- Fixed in the end of a prosthetic forearm, this piece receives the hand's quick-release coupling.
- Datum: forearm rim at height 0, plus toward the hand; angles about the wrist axis.
- Forearm: pocket 50.5 mm across, with a shoulder at -28.7. The wrist size is 50 mm outside.
- Coupling: body 45.92 mm across, seated at -15.1. Below it is a 39.8 mm skirt, then three lugs 45 mm across, from -19.75 to -17.75. Locked, they stand at 60, 180 and 300°; they enter 60° away.
- The coupling's 1 mm O-ring, on a 44.4 mm groove floor at -4.8, needs 20% squeeze.
- M3 lock screw: radial, at 90°, height -10.5. Stop dowel 2.5 × 4 mm: 89.2°, height -19.25.
- Contact holder: seat at -25.7, 35.96 mm spigot 3 mm long, three M2 screws at radius 20.3 mm, at 0, 120 and 240°.
- Load: 150 N outward. Sweat and drips.
- 200 a year.

Nearly every face is round about the wrist axis, so I turn the ring from 6061 tube, then mill the notches and drill the holes. It is anodised against sweat.

- The upper bore is 46 mm. It guides the coupling and leaves the O-ring 0.8 mm, which is the 20% squeeze.
- A lip 2.5 mm thick with a 40 mm bore carries the hand. Its underside at -17.6 leaves the lugs 0.15 mm. The 150 N bears on three patches of about 18 × 2.5 mm, roughly 1 MPa.
- Three notches at 0, 120 and 240° let the lugs through. The holder's threads lie under them, where a key reaches.
- The floor is 3 mm thick, and its 36 mm bore centres the contact holder.
- Three outside grooves, 2 mm wide and 0.6 mm deep, hold adhesive.

The part in CadQuery (millimetres):

```python
"""Lamination ring."""

import math
import cadquery as cq

EXTERNAL_CIRCLIP_T = 1.2  # ring thickness
SHIM_T = 0.5
PLATFORM_Z = 1.5
FLANGE_T = 3.6
WRIST_BUSH = (28, 5.6, 35, 1)  # outside, long, flange, flange thickness
COUPLING_D, COUPLING_L = 46, 12
RING_D, RING_BORE, RING_LIP, RING_FLOOR, RING_TOP = 50, 36, 2.5, 3, -1  # outside, the 50 mm of an adult wrist; inside, the maker's own bayonet
LIP_BORE = 40
SKIRT_D = 39.8
BAYONET_T = 2
LIP_PLAY = 0.15
NOTCH_ARC = 46
NOTCH_W = 6
BAYONET_SEAT = 2.48
BAYONET_STOP = 89.2
LOCK_TURN = 90
LOCK_Z = -10.5
LOCK_HOLE = 3.1
HOLDER_T, HOLDER_CIRCLE = 2.5, 20.3
WAVE = (35, 25.3, 0.8, 1.4)  # outside, bore, thickness, working height
FLANGE_Z = PLATFORM_Z - FLANGE_T
COUPLING_TOP = FLANGE_Z - WRIST_BUSH[3]
COUPLING_Z = COUPLING_TOP - COUPLING_L
WAVE_Z = COUPLING_Z - WRIST_BUSH[3] - SHIM_T - WAVE[3]
CIRCLIP_Z = WAVE_Z - SHIM_T - EXTERNAL_CIRCLIP_T
PLUG_END = CIRCLIP_Z - 2
LIP_Z = COUPLING_Z - RING_LIP
BAYONET_Z = LIP_Z - LIP_PLAY - BAYONET_T
HOLDER_TOP = PLUG_END - 1.5
HOLDER_Z = HOLDER_TOP - HOLDER_T
RING_Z = HOLDER_Z - RING_FLOOR


def polar(radius, degrees, centre=(0, 0)):
    return centre[0] + radius * math.cos(math.radians(degrees)), centre[1] + radius * math.sin(math.radians(degrees))


HOLDER_SCREWS = [polar(HOLDER_CIRCLE, 120 * k) for k in range(3)]  # under the notches, where a key reaches them


def radial(turn, radius, z):
    """A place on the ring's outside, with z pointing outward and y up."""
    return cq.Plane(origin=(*polar(radius, turn), z), xDir=(*polar(1, turn + 90), 0), normal=(*polar(1, turn), 0))


def turned(*profile):
    """A round piece from its half section, as (diameter, z)."""
    return cq.Workplane("XZ").polyline([(d / 2, z) for d, z in profile]).close().revolve(360, (0, 0, 0), (0, 1, 0))


def washer(outside, bore, thick):
    return cq.Workplane("XY").circle(outside / 2).circle(bore / 2).extrude(thick)


LAMINATION_RING = [(RING_BORE, RING_Z), (RING_D, RING_Z), (RING_D, RING_TOP), (COUPLING_D + 1, RING_TOP), (COUPLING_D, RING_TOP - 0.5), (COUPLING_D, COUPLING_Z),
                   (LIP_BORE, COUPLING_Z), (LIP_BORE, LIP_Z),
                   (COUPLING_D, LIP_Z), (COUPLING_D, HOLDER_Z),  # the lugs turn here
                   (RING_BORE, HOLDER_Z)]
GLUE_GROOVES, GLUE_GROOVE = (-7, -17.3, -28), (RING_D - 1.2, 2)
BAYONET_PIN_AT = radial(BAYONET_STOP, RING_D / 2, BAYONET_Z + BAYONET_T / 4)


def bayonet_cut(radius, arc, turn, thick):
    inner, outer = radius - NOTCH_W / 2, radius + NOTCH_W / 2
    start, end = turn - arc / 2, turn + arc / 2
    return (
        cq.Workplane("XY")
        .moveTo(*polar(outer, start))
        .threePointArc(polar(outer, turn), polar(outer, end))
        .threePointArc(polar(NOTCH_W / 2, end + 90, polar(radius, end)), polar(inner, end))
        .threePointArc(polar(inner, turn), polar(inner, start))
        .threePointArc(polar(NOTCH_W / 2, start - 90, polar(radius, start)), polar(outer, start))
        .close()
        .extrude(thick)
    )


ring = turned(*LAMINATION_RING)
for z in GLUE_GROOVES:
    ring = ring.cut(washer(RING_D + 2, *GLUE_GROOVE).translate((0, 0, z)))
for k in range(3):
    ring = ring.cut(bayonet_cut(SKIRT_D / 2, NOTCH_ARC, 120 * k, RING_LIP).translate((0, 0, LIP_Z)))
ring = ring.cut(cq.Workplane(radial(LOCK_TURN, RING_D / 2, LOCK_Z)).circle(LOCK_HOLE / 2).extrude(-3))
ring = ring.cut(cq.Workplane("XY", origin=(0, 0, HOLDER_Z)).pushPoints(HOLDER_SCREWS).circle(2 / 2).extrude(-RING_FLOOR))
ring = ring.cut(cq.Workplane(BAYONET_PIN_AT).circle(BAYONET_SEAT / 2).extrude(-3))

result = ring
```
